Design the forked end of a robot's forearm, which carries a tilting head and the two motors that drive it. Origin: wrist centre; x runs back along the forearm, y along the tilt axis.

- Forearm, x = 365: spigot 84 x 4 mm, M8 holes at y ±57, z ±52, 6 mm dowel at z = 55, 70 mm bore for the motors' cables.
- Head: 94 wide, tilts ±139°, sweeps a 107 mm radius.
- Tilt reducer, seated at y = 60 from outside: flange 104, body 84, eight M4 on 94.
- Opposite bearing: 80 x 100 x 10, inner face at y = -54, outer ring floating.
- Motors, 60 square and 110 long, lie across: flanges at y = 60, x = 222 and y = -60, x = 305. Their plates take M4 at ±10 in x, ±49 in z.
- A belt runs outside each flange to the tilt axis.
- To set the tilt to zero, the head has a 6 mm gauge hole in its underside at x = 0, y = 35. The cheek beside it needs one too, at x = 0.

Covers will follow your openings. Stay inside a 230 mm circle round the forearm's axis. Peaks: 200 N m about x, 69 about y. Splashes. 400 yearly.

One piece must hold two tilt bearings in line, two motors and the forearm joint, and be light at the end of a long arm. Sand-cast A356, T6, does this; the seats are then milled and bored.

The gap between the cheeks is 104 mm, which leaves 5 mm on each side of the head. It ends in a round wall at x = 172, well behind the 107 mm sweep. Each cheek has an 11 mm floor that carries the reducer or bearing and a motor plate. It is milled down to 8 mm, at y = 60, under the reducer and the plates. Outside it is a recess for the belt, with a 10 mm rim that stiffens the cheek and takes the cover's screws.

Behind the gap, one room holds both motors side by side, with their flanges on opposite cheeks. Openings above and below support the core and later give access to the cables.

The body is 154 wide and 144 high at its sides, so its corners turn in a 211 mm circle. At the root, 200 N m puts 200 / (4 × 0.077) = 650 N on each M8, which friction holds.

The model, in build123d:

```python
"""Wrist fork."""

import math
from dataclasses import dataclass
from functools import cache
from build123d import *

X, Y, Z = Vector(1, 0, 0), Vector(0, 1, 0), Vector(0, 0, 1)
DRAFT = 1  # degrees on every wall of the pattern; the gap and the motors' room are cored straight
STOCK = 3  # on cast faces that are machined
LEAD_IN, RELIEF = 0.5, 2  # chamfer on seats, pilots and shaft ends; a step that is less deep only clears a ring
PITCH = {3: 0.5, 4: 0.7, 5: 0.8, 6: 1, 8: 1.25, 10: 1.5, 12: 1.75}  # ISO 261 coarse


def on(point, out):
    """The plane through point that looks along out."""
    side = Y if abs(out.X) > 0.5 else X
    return Plane(point, x_dir=side - out * side.dot(out), z_dir=out)


def polar(radius, degrees):
    return radius * math.cos(math.radians(degrees)), radius * math.sin(math.radians(degrees))


def bolt_circle(centre, out, across, count, start=0):
    return [on(centre, out).from_local_coords(polar(across / 2, start + 360 * k / count)) for k in range(count)]


def oblong(u0, u1, v0, v1, radius=0):
    return [(u0, v0, radius), (u1, v0, radius), (u1, v1, radius), (u0, v1, radius)]


def round_end(centre, radius, start, end):
    """Corners whose radii join into one arc about centre, from one angle to the other."""
    half = (end - start) / 4
    return [(*(c + p for c, p in zip(centre, polar(radius / math.cos(math.radians(half)), start + k * half))), radius) for k in (1, 3)]


def path(corners, inset=0):
    """Lines (a, b) and arcs (a, middle, b) counter-clockwise through corners (u, v) or (u, v, radius), moved inward by inset."""
    if sum(a[0] * b[1] - a[1] * b[0] for a, b in zip(corners, corners[1:] + corners[:1])) < 0:
        corners = corners[::-1]
    bends = []
    for before, here, after in zip(corners[-1:] + corners[:-1], corners, corners[1:] + corners[:1]):
        come, go = (Vector(*here[:2]) - Vector(*before[:2])).normalized(), (Vector(*after[:2]) - Vector(*here[:2])).normalized()
        half = math.atan2(come.cross(go).Z, come.dot(go)) / 2
        inward, sense = Z.cross(come + go).normalized(), math.copysign(1, half)
        corner = Vector(*here[:2]) + inward * inset / math.cos(half)
        radius = max(here[2] - sense * inset, 0.2) if len(here) > 2 and here[2] else 0
        reach = radius * abs(math.tan(half))
        bends.append((corner - come * reach, corner + inward * sense * radius * (1 / math.cos(half) - 1), corner + go * reach))
    pieces = [piece for bend, following in zip(bends, bends[1:] + bends[:1]) for piece in (bend, (bend[2], following[0]))]
    return [piece for piece in pieces if (piece[0] - piece[-1]).length > 1e-6]


def outline(corners, inset=0):
    """The face within that path; a plain number is a circle's diameter."""
    if isinstance(corners, (int, float)):
        return Face(Wire.make_circle(corners / 2 - inset))
    return Face(Wire([Edge.make_three_point_arc(*p) if len(p) == 3 else Edge.make_line(*p) for p in path(corners, inset)]))


def prism(corners, plane, height, lean=0, edge=0, inset=0):
    """An outline raised from plane, leaning in by lean, with a radius on its far edge."""
    with BuildPart() as block:
        extrude(plane * outline(corners, inset), height, dir=plane.z_dir)
        if lean:
            draft(block.faces().sort_by(Axis(plane.origin, plane.z_dir))[1:-1], plane, lean)
        if edge:
            fillet(block.faces().sort_by(Axis(plane.origin, plane.z_dir))[-1].edges(), edge)
    return block.part.fix()


def boss(corners, plane, height, edge=0):
    return prism(corners, plane, height, DRAFT, edge)


def parted(corners, front, back, edge=0, parting=Plane.XZ):
    """An outline drawn both ways from a parting, which is mostly y = 0."""
    with BuildPart() as block:
        add(boss(corners, parting, front, edge))
        add(boss(corners, parting, back, edge).mirror(parting))
    return block.part


def near(y):
    """The plane at that y which looks to -y, with x and z as its own axes."""
    return Plane.XZ.offset(-y)


def turned(profile, plane=Plane.XY):
    """A section (r, z) turned about the plane's normal."""
    with BuildPart() as body:
        revolve(plane * (Plane.XZ * outline(profile)), Axis(plane.origin, plane.z_dir))
    return body.part


@dataclass
class Holes:
    """Holes of one kind: their mouths, the way these look, and their sizes. kind: drilled, tapped or reamed."""

    at: list
    out: Vector
    d: float
    depth: float
    kind: str = "drilled"
    through: bool = False
    counterbore: tuple = None
    fine: float = None

    @property
    def pitch(self):
        return self.fine or PITCH[self.d]

    @property
    def core(self):
        """Diameter and depth of the drill that goes first."""
        d = {"tapped": lambda: round(self.d - self.pitch + 0.001, 1), "reamed": lambda: round(self.d - (0.2 if self.d <= 13 else 0.5), 1), "drilled": lambda: self.d}[self.kind]()
        return d, self.depth + (0 if self.through or self.kind == "drilled" else 2 * self.pitch if self.kind == "tapped" else 1)

    def cut(self):
        section, top = [(0, 0)], 0
        for d, depth in filter(None, [self.counterbore, (self.d, self.depth), self.core]):
            if depth > top:
                section, top = section + [(d / 2, -top), (d / 2, -depth)], depth
        hole = turned(section + [(0, -top)])
        with Locations(*[on(p, self.out) for p in self.at]):
            add(hole, mode=Mode.SUBTRACT)

    def heads(self, grip=0):
        """Where screws stand whose heads bear grip above these mouths, or in their counterbores."""
        rise = grip - (self.counterbore[1] if self.counterbore else 0)
        return [Location(on(p + self.out * rise, self.out)) for p in self.at]

    def threads(self):
        return [{"male": False, "d": self.d, "pitch": self.pitch, "from": tuple(p), "to": tuple(p - self.out * self.depth)} for p in self.at]


def tapped(at, out, m, depth, **more):
    return Holes(at, out, m, depth, "tapped", **more)


@dataclass
class Seat:
    """A stepped bore: its mouth, the way it looks, and steps (diameter, depth from the mouth), each with a lead-in unless it is only a relief."""

    at: Vector
    out: Vector
    steps: list
    lead_in: bool = True

    def cut(self):
        section, top = [(0, 0)], 0
        for d, depth in self.steps:
            mouth = [(d / 2 + LEAD_IN, -top), (d / 2, -top - LEAD_IN)] if self.lead_in and depth - top >= RELIEF else [(d / 2, -top)]
            section += [*mouth, (d / 2, -depth)]
            top = depth
        add(turned(section + [(0, -top)], on(self.at, self.out)), mode=Mode.SUBTRACT)


@dataclass
class Flat:
    """A machined face: all that stands on the outline is cut away, up to rise above it."""

    at: Vector
    out: Vector
    corners: object
    rise: float = STOCK + 1

    def cut(self):
        add(prism(self.corners, on(self.at, self.out), self.rise), mode=Mode.SUBTRACT)


def machine(*features):
    for feature in features:
        feature.cut()


@dataclass(frozen=True)
class Reducer:
    """Reducer with its own output bearing. The flange lies between z = 0 and its thickness, and the output looks up."""

    name: str
    ratio: float
    flange: tuple  # diameter, thickness
    bolts: tuple  # circle, count, screw
    back: tuple  # diameter and depth of the body below the flange
    front: tuple  # diameter and height of the body above it
    output: tuple  # diameter and height of the output's face
    output_bolts: tuple  # circle, count, screw, thread depth
    shaft: int  # diameter of the input where it passes through
    grams: tuple  # case, output, input
    dowel: tuple  # circle and angle of the dowel hole in the output
    pilot: tuple = None  # diameter and height of a spigot on the output; a recess if negative


BEND_UNIT = Reducer("strain wave reducer, flat shaft unit 25 with sealed input bearings, 50 to 1, 27 N m", 50, (104, 7), (94, 8, 4), (38, 11), (84, 18), (70, 22), (44, 8, 4, 12), 20, (570, 330, 110), (44, 0), (30, 3))
DOWEL = (6, 16)
DOG_DOWEL = (12, 30)


def case_holes(unit, face, out, depth, **more):
    across, count, m = unit.bolts
    return tapped(bolt_circle(face, out, across, count), out, m, depth, **more)


def dowel_hole(at, out, size=DOWEL, press=0):
    """Takes half the dowel's length, with 0.5 to spare. DOG_DOWEL belongs to another part and isn't used here."""
    return Holes([at], out, size[0] - press, size[1] / 2 + (-0.8 if size is DOG_DOWEL else 0.5), "reamed")


GAUGE_PIN = 6


def gauge_hole(at, out):
    return Holes([at], out, GAUGE_PIN, GAUGE_PIN, "reamed")


BELT_PITCH = 5
BEND_BELT = (20, 32, 115)
TWIST_BELT = (20, 20, 142)


def pitch_radius(teeth):
    return teeth * BELT_PITCH / (2 * math.pi)


def centres(belt):
    """The distance between the pulleys at which the belt is taut."""
    r1, r2, distance = pitch_radius(belt[0]), pitch_radius(belt[1]), 100
    for _ in range(20):
        slant = math.asin((r2 - r1) / distance)
        distance = (belt[2] * BELT_PITCH - math.pi * (r1 + r2) - 2 * slant * (r2 - r1)) / (2 * math.cos(slant))
    return distance


MOTOR_PLATE_SLOTS, MOTOR_WINDOW = [(u, v) for u in (-10, 10) for v in (-49, 49)], (32, 44)
FORK_ROOT = 365  # from the wrist centre
TUBE_SPIGOT = (84, 4)
TUBE_MOUTH = 70
WRIST_BOLTS, WRIST_DOWEL = [(y, z) for y in (-57, 57) for z in (-52, 52)], (0, 55)  # y and z, on the root face
FORK_R, FORK_NOSE_X, FORK_HALF, FORK_GAP, FORK_GAP_END, FORK_RIM, FORK_EDGE = 72, 5, 77, 52, 172, 10, 6
SIDE_COVER_END = 359
SIDE_COVER = [(SIDE_COVER_END, -FORK_R, 18), (SIDE_COVER_END, FORK_R, 18), *round_end((FORK_NOSE_X, 0), FORK_R, 90, 270)]
SIDE_SCREW_R = FORK_R - FORK_RIM / 2
SIDE_SCREW_WAYS = (140, 90, 90, 0)
NOSE_SCREW = tuple(X * FORK_NOSE_X + Vector(*polar(SIDE_SCREW_R, SIDE_SCREW_WAYS[0])))[:2]
SIDE_SCREWS = [(x, side * z) for x, z in (NOSE_SCREW, (80, SIDE_SCREW_R), (220, SIDE_SCREW_R), (SIDE_COVER_END - FORK_RIM / 2, 44)) for side in (-1, 1)]
LID = oblong(193, 340, -50, 50, 5)
LID_Z = 75
LID_MOUTH = (208, 325, 36)
LID_SCREWS = [(x, y) for x in (200, 333) for y in (-43, 43)]
CHEEK_FLAT = (0, 28)  # across the top of both cheeks
CHEEK_FLOOR, FORK_ROOM = 60, oblong(184, 350, -63, 63, 8)
TILT_BEARING, TILT_BEARING_Y = (80, 100, 10), -54
BEND_MOTOR_AT, TWIST_MOTOR_AT = Vector(centres(BEND_BELT), CHEEK_FLOOR, 0), Vector(centres(TWIST_BELT), -CHEEK_FLOOR, 0)
FORK_SIDES = [Flat(way * FORK_HALF, way, oblong(-FORK_R, FORK_ROOT + 5, -FORK_R - 2, FORK_R + 2)) for way in (Y, -Y)]
FORK_COVER_HOLES = [tapped([Vector(x, way.Y * FORK_HALF, z) for x, z in SIDE_SCREWS], way, 4, 10) for way in (Y, -Y)]
FORK_PLATE_FACES = [Flat(at, way, oblong(-35, 35, -59, 59, 8)) for at, way in ((BEND_MOTOR_AT, Y), (TWIST_MOTOR_AT, -Y))]
FORK_WINDOWS = [Flat(face.at - face.out * 9, face.out, oblong(-MOTOR_WINDOW[0], MOTOR_WINDOW[0], -MOTOR_WINDOW[1], MOTOR_WINDOW[1], 8), 9) for face in FORK_PLATE_FACES]
FORK_PLATE_HOLES = [tapped([face.at + Vector(u, 0, v) for u, v in MOTOR_PLATE_SLOTS], face.out, 4, CHEEK_FLOOR - FORK_GAP, through=True) for face in FORK_PLATE_FACES]
FORK_UNIT_SEAT = Seat(Y * (CHEEK_FLOOR + STOCK), Y, [(BEND_UNIT.flange[0] + 2, STOCK), (BEND_UNIT.front[0], CHEEK_FLOOR + STOCK - FORK_GAP + 1)])
FORK_UNIT_HOLES = case_holes(BEND_UNIT, Y * CHEEK_FLOOR, Y, CHEEK_FLOOR - FORK_GAP, through=True)
FORK_BEARING = Seat(-Y * (CHEEK_FLOOR + STOCK), -Y, [(TILT_BEARING[1], CHEEK_FLOOR + STOCK + TILT_BEARING_Y + 0.5), (TILT_BEARING[1] - 6, CHEEK_FLOOR + STOCK - FORK_GAP + 1.5)])  # H7: the outer ring floats
FORK_LID_FACES = [Flat(way * LID_Z, way, oblong(180, 350, -60, 60), STOCK + 2) for way in (Z, -Z)]
FORK_LID_HOLES = [tapped([Vector(x, y, way.Z * LID_Z) for x, y in LID_SCREWS], way, 4, 7) for way in (Z, -Z)]
FORK_ROOT_FACE = Flat(X * FORK_ROOT, X, oblong(-82, 82, -76, 76), STOCK + 2)
FORK_ROOT_SEAT = Seat(X * FORK_ROOT, X, [(TUBE_SPIGOT[0], TUBE_SPIGOT[1] + 0.5)])
FORK_ROOT_HOLES = tapped([Vector(FORK_ROOT, y, z) for y, z in WRIST_BOLTS], X, 8, 15)
FORK_CHEEK_FLAT = Flat(Z * (FORK_R - 1), Z, oblong(*CHEEK_FLAT, -FORK_HALF, FORK_HALF), 2)
FORK_GAUGE_HOLE = gauge_hole(Vector(0, CHEEK_FLOOR + 2, -FORK_R - 0.3), -Z)
FORK_ROOT_DOWEL = dowel_hole(Vector(FORK_ROOT, *WRIST_DOWEL), X)


@cache
def fork_body():
    grown, side, root = FORK_R + FORK_HALF * math.tan(math.radians(DRAFT)), FORK_HALF + STOCK, FORK_ROOT + STOCK + 1
    with BuildPart() as body:
        add(parted([(root, -grown), (root, grown), *round_end((FORK_NOSE_X, 0), grown, 90, 270)], side, side))
        add(parted(oblong(LID[0][0] - 1, LID[1][0] + 1, -LID_Z - STOCK - 1, LID_Z + STOCK + 1), LID[2][1], LID[2][1]))
        for way in (Y, -Y):  # the belts' rooms
            add(prism(SIDE_COVER, on(way * (CHEEK_FLOOR + STOCK), way), 20, -DRAFT, inset=FORK_RIM + 0.3), mode=Mode.SUBTRACT)
    return body.part


@cache
def fork_room():
    """The core: the gap between the cheeks and the motors' room, with their prints."""
    with BuildPart() as gap:
        add(prism([(-110, -FORK_GAP), *round_end((FORK_GAP_END - FORK_GAP, 0), FORK_GAP, -90, 90), (-110, FORK_GAP)], Plane.XY.offset(-110), 220))
        add(parted(oblong(-100, 200, -100, 100), 70, 70), mode=Mode.INTERSECT)
    with BuildPart() as room:
        add(prism(FORK_ROOM, near(FORK_GAP), 2 * FORK_GAP))
        add(parted(oblong(*LID_MOUTH[:2], -100, 100), LID_MOUTH[2], LID_MOUTH[2]))
        add(turned([(0, -20), (TUBE_MOUTH / 2 + 3, -20), (TUBE_MOUTH / 2 + 3, 30), (0, 33)], on(X * FORK_ROOT, X)))
    return gap.part, room.part


@cache
def fork_cheeks():
    with BuildPart() as cheeks:
        add(fork_body())
        add(fork_room()[0], mode=Mode.SUBTRACT)
        fillet([edge for edge in cheeks.edges() if abs(edge.center().Z) > FORK_R and FORK_NOSE_X < edge.center().X < FORK_GAP_END and abs(edge.center().Y) < FORK_GAP + 1], FORK_EDGE)
    return cheeks.part


@cache
def make_wrist_fork():
    with BuildPart() as fork:
        add(fork_cheeks())
        add(fork_room()[1], mode=Mode.SUBTRACT)
        machine(*FORK_SIDES, *FORK_COVER_HOLES, *FORK_PLATE_FACES, *FORK_WINDOWS, *FORK_PLATE_HOLES, FORK_UNIT_SEAT, FORK_UNIT_HOLES, FORK_BEARING)
        machine(*FORK_LID_FACES, *FORK_LID_HOLES, FORK_CHEEK_FLAT, FORK_GAUGE_HOLE, FORK_ROOT_FACE, FORK_ROOT_SEAT, FORK_ROOT_HOLES, FORK_ROOT_DOWEL)
    return fork.part


result = make_wrist_fork()
```
